Behind the motor's end shield a round sensor board has to stand square and central over a magnet on the shaft. This part carries the board and insulates it from the metal.

Zero is the shield's seat, a flat 58 mm across with a 24 mm bore 7 mm deep in its middle. Two M3 threads lie at 20 mm radius, at 45° and 225°. The magnet's hub, 14 mm across, turns between 6 and 16 mm up, and must also be able to pass out through your part into the bore. The board is 50 mm in diameter and 1.6 mm thick, with its underside at 18 mm and four 2.4 mm holes at 21 mm radius, at 0° and every 90°. A 56 mm lid lies at 25 mm. Four 2.2 mm tapping screws run through lid and board and reach down to 13.6 mm. Expect 95 °C and vibration, but no water. 5,000 a year.

Insulation, posts and a locating spigot in one piece call for a moulding. PBT with 30% glass keeps its shape at 95 °C, and the V0 grade suits electronics.

It is a cup with 2 mm walls, 56 mm across at the rim and 25 mm high, narrowing by 1° towards its base so that it leaves the mould. A 23.9 mm spigot, 2 mm long, centres it in the shield. The opening through it is 19.9 mm, so the 14 mm hub passes.

Four posts, 5.4 mm in diameter at the foot, carry the board at 18 mm. Each has a screw pilot 7 mm deep from above, which the screws enter by 4.4 mm, point included, and is cored from below to avoid a thick, sinking section.

Ribs 1.6 mm thick tie the posts to the wall. Narrower ribs carry on up past the board's edge and centre it with about 0.05 mm of play on the radius. The screw holes in the floor are 3.4 mm.

CAD program (OpenSCAD, mm):

```openscad
// Encoder body.

$fn = 96;
eps = 0.01;

SHIELD_END = 188;
SHIELD_BORE_D = 24;
SEAT_H = 2;
BOARD_T = 1.6;
HUB_Z = 196;
HUB_L = 10;
SENSOR_GAP = 2;
ENCODER_D = 56;
ENCODER_WALL = 2;
ENCODER_H = 25;
ENCODER_BOARD_D = 50;
ENCODER_FIX_R = 20;
ENCODER_FIX_ANGLE = 45;
ENCODER_SCREW_CLEARANCE = 3.4;
POST_R = 21;
POST_D = 5.4;
POST_CORE_D = 2.6;
POST_PILOT = 1.75;
POST_PILOT_DEPTH = 7;
BOARD_PLAY = 0.1;
CENTRING_RIB_T = 1.6;
SEAT_Z = SHIELD_END + SEAT_H;
ENCODER_BOARD_Z = HUB_Z + HUB_L + SENSOR_GAP;
POST_H = ENCODER_BOARD_Z - SEAT_Z;

r = ENCODER_D / 2;
pilot = (SHIELD_BORE_D - 0.1) / 2;
slope = lean(ENCODER_H, 1);

function lean(depth, draft) = depth * tan(draft);

// Arc from a level floor into a leaning wall; corner and top are the ends of the wall line
function floor_fillet(corner, top, radius, steps = 24) =
    let (
        a = atan((top[0] - corner[0]) / (top[1] - corner[1])),
        x = corner[0] - radius * tan((90 - a) / 2),
        z = corner[1] + radius
    )
    [for (i = [0 : steps])
        let (b = -90 + (90 - a) * i / steps)
        [x + radius * cos(b), z + radius * sin(b)]];

function reversed(points) = [for (i = [len(points) - 1 : -1 : 0]) points[i]];

module polar(radius, count, start = 0) {
    for (i = [0 : count - 1])
        rotate([0, 0, start + i * 360 / count])
            translate([radius, 0, 0])
                children();
}

// Rib along +x from the origin, all four sides drafted
module rib(length, width, height, draft) {
    d = 2 * lean(height, draft);
    translate([length / 2, 0, 0])
        linear_extrude(height = height, scale = [(length - d) / length, (width - d) / width])
            square([length, width], center = true);
}

module shell() {
    rotate_extrude()
        polygon(concat(
            [[pilot - ENCODER_WALL, -SEAT_H],
             [pilot - 0.3, -SEAT_H],
             [pilot, 0.6 - SEAT_H],
             [pilot, 0]],
            floor_fillet([r - slope, 0], [r, ENCODER_H], 1),
            [[r, ENCODER_H],
             [r - ENCODER_WALL, ENCODER_H]],
            reversed(floor_fillet([r - slope - ENCODER_WALL, ENCODER_WALL],
                                  [r - ENCODER_WALL, ENCODER_H], 1)),
            [[pilot - ENCODER_WALL + 0.2, ENCODER_WALL]]
        ));
}

difference() {
    union() {
        shell();

        translate([0, 0, ENCODER_WALL])
            polar(POST_R, 4)
                cylinder(h = POST_H - ENCODER_WALL,
                         r1 = POST_D / 2,
                         r2 = POST_D / 2 - lean(POST_H - ENCODER_WALL, 1));

        translate([0, 0, ENCODER_WALL])
            polar(POST_R + 1.5, 4)
                rib(r - POST_R - 2.5, CENTRING_RIB_T, POST_H - ENCODER_WALL - 1, 0.6);

        // The ribs go on up the wall, where they centre the board
        translate([0, 0, POST_H - 1])
            polar((ENCODER_BOARD_D + BOARD_PLAY) / 2 - 0.02, 4)
                rib(ENCODER_WALL, CENTRING_RIB_T - 0.4, BOARD_T + 1, 1);
    }

    // Screw pilots in the post tops
    translate([0, 0, POST_H - POST_PILOT_DEPTH])
        polar(POST_R, 4)
            cylinder(h = POST_PILOT_DEPTH + eps,
                     r1 = POST_PILOT / 2 - 0.06,
                     r2 = POST_PILOT / 2 + 0.04);

    // Cores up the posts from below
    translate([0, 0, -eps])
        polar(POST_R, 4)
            cylinder(h = POST_H - POST_PILOT_DEPTH - ENCODER_WALL + eps,
                     r1 = POST_CORE_D / 2,
                     r2 = POST_CORE_D / 2 - 0.2);

    // Fixing screws through the floor
    translate([0, 0, -eps])
        polar(ENCODER_FIX_R, 2, ENCODER_FIX_ANGLE)
            cylinder(h = ENCODER_WALL + 2 * eps, d = ENCODER_SCREW_CLEARANCE);
}
```
